This is the mounting end of a 13 mm geared motor, and it carries the output shaft's bearings. Positions run rearwards from the host's mounting face. The host has a 6.5 mm centring bore, 1 mm deep, and four M1.6 screws on a 9.5 mm circle that reach 3.5 mm in.

The front bush is 5.5 mm outside and runs from -0.8 to 2.2 mm; the rear one is 4.5 mm outside and starts at 4.6 mm. Both are 3 ± 0.25 mm long. They bear 709 N and 516 N at peak. The shaft's shoulder, at 4.3 mm, pushes rearwards with up to 100 N through a shim 5.1 mm across and 0.2 mm thick, with 0.05 mm of play. A 9.5 mm gear carrier turns behind a second such shim, from 8.1 mm back.

A steel gear housing, 13 mm outside with an 11.6 mm socket, is joined on for good at 6.5 mm. Use is indoors and dry; 5,000 are needed a year.

The bushes must be in line and the housing must stay on, so the part is turned in weldable S355, with both bush seats cut in one holding. It is blackened after welding.

The rear land runs from 4.55 to 7.9 mm. At 3.35 mm long it hides even a 3.25 mm bush, so the shims bear on steel at both ends. The 5.2 mm chamber in front of it lets the 5.1 mm shim through, and its square corner lets the shim lie flat.

The pilot is 6.5 mm across and 0.8 mm long, so it does not bottom in the host's bore. The front bush is pressed in flush with the pilot's end. Its seat is 3.3 mm deep, which takes it to 2.5 mm: in one only 3 mm deep, a 3.25 mm bush would stand out to -1.05 mm and hold the flange 0.05 mm off the host. The threads are 4 mm deep in holes drilled to 5 mm, which leaves 1.5 mm of the 6.5 mm flange behind them. An 11.62 mm spigot, 2.5 mm long, presses into the housing and centres it for the weld. The 10 mm recess clears the carrier by 0.25 mm all round.

CAD program (build123d, mm):

```python
"""Front flange. Carries both output bushes and the mounting holes; its spigot centres the housing for the weld."""

from build123d import *

BODY_D = 13
FLANGE_L, FLANGE_EDGE = 6.5, 0.4
EDGE = 0.1  # broken edge at each seam
LEAD = 0.3  # lead-in of the spigot
SMALL_LEAD = 0.15  # lead-in of the pilot
PRESS = 0.02
END_PLAY = 0.05
BUSH_D, REAR_BUSH_D, BUSH_L, BUSH_STRAY = 5.5, 4.5, 3, 0.25  # ISO 3547 wrapped bushes, and how much longer or shorter they come
PILOT_D, PILOT_L = 6.5, 0.8
MOUNT_PCD, MOUNT_HOLES, MOUNT_D, MOUNT_PITCH = 9.5, 4, 1.6, 0.35
MOUNT_DEPTH, MOUNT_DRILLED = 4, 5
SPIGOT_D, SPIGOT_L, RECESS_D, RECESS_L = 11.6, 2.5, 10, 1.1
CHAMBER_D = 5.2  # the bore between the bushes; its corner is cut square, so that the front shim lies flat
FRONT_SEAT_L = BUSH_L + BUSH_STRAY + END_PLAY  # the longest bush still goes in flush with the pilot's end
REAR_SEAT_L = BUSH_L + BUSH_STRAY + 2 * END_PLAY  # the land that takes the thrust; the longest bush stays under both its faces
RECESS_AT = FLANGE_L + SPIGOT_L - RECESS_L
REAR_SEAT_AT = RECESS_AT - REAR_SEAT_L
UP = (Align.CENTER, Align.CENTER, Align.MIN)


def rims(part, *places):
    """The round edges about the axis at each (diameter, z)."""
    return [e for e in part.edges().filter_by(GeomType.CIRCLE) for d, z in places
            if abs(2 * e.radius - d) < 0.004 and (e.arc_center - Vector(0, 0, z)).length < 0.004]


end = FLANGE_L + SPIGOT_L
with BuildPart() as p:
    Cylinder(BODY_D / 2, FLANGE_L, align=UP)
    with Locations((0, 0, -PILOT_L)):
        Cylinder(PILOT_D / 2, PILOT_L, align=UP)
    with Locations((0, 0, FLANGE_L)):
        Cylinder((SPIGOT_D + PRESS) / 2, SPIGOT_L, align=UP)
    with Locations((0, 0, end)):
        CounterBoreHole(REAR_BUSH_D / 2, RECESS_D / 2, RECESS_L)
    with Locations(Plane.XY.offset(-PILOT_L).reverse()):
        CounterBoreHole(CHAMBER_D / 2, BUSH_D / 2, FRONT_SEAT_L, REAR_SEAT_AT + PILOT_L)
    chamfer(rims(p, (BODY_D, 0)), FLANGE_EDGE)
    chamfer(rims(p, (SPIGOT_D + PRESS, end)), LEAD)
    chamfer(rims(p, (PILOT_D, -PILOT_L)), SMALL_LEAD)
    chamfer(rims(p, (BODY_D, FLANGE_L), (RECESS_D, end), (BUSH_D, -PILOT_L), (REAR_BUSH_D, RECESS_AT)), EDGE)
    with Locations(Plane.XY.reverse()), PolarLocations(MOUNT_PCD / 2, MOUNT_HOLES):
        Hole(MOUNT_D / 2, MOUNT_DEPTH)
        Hole((MOUNT_D - MOUNT_PITCH) / 2, MOUNT_DRILLED)

result = p.part
```
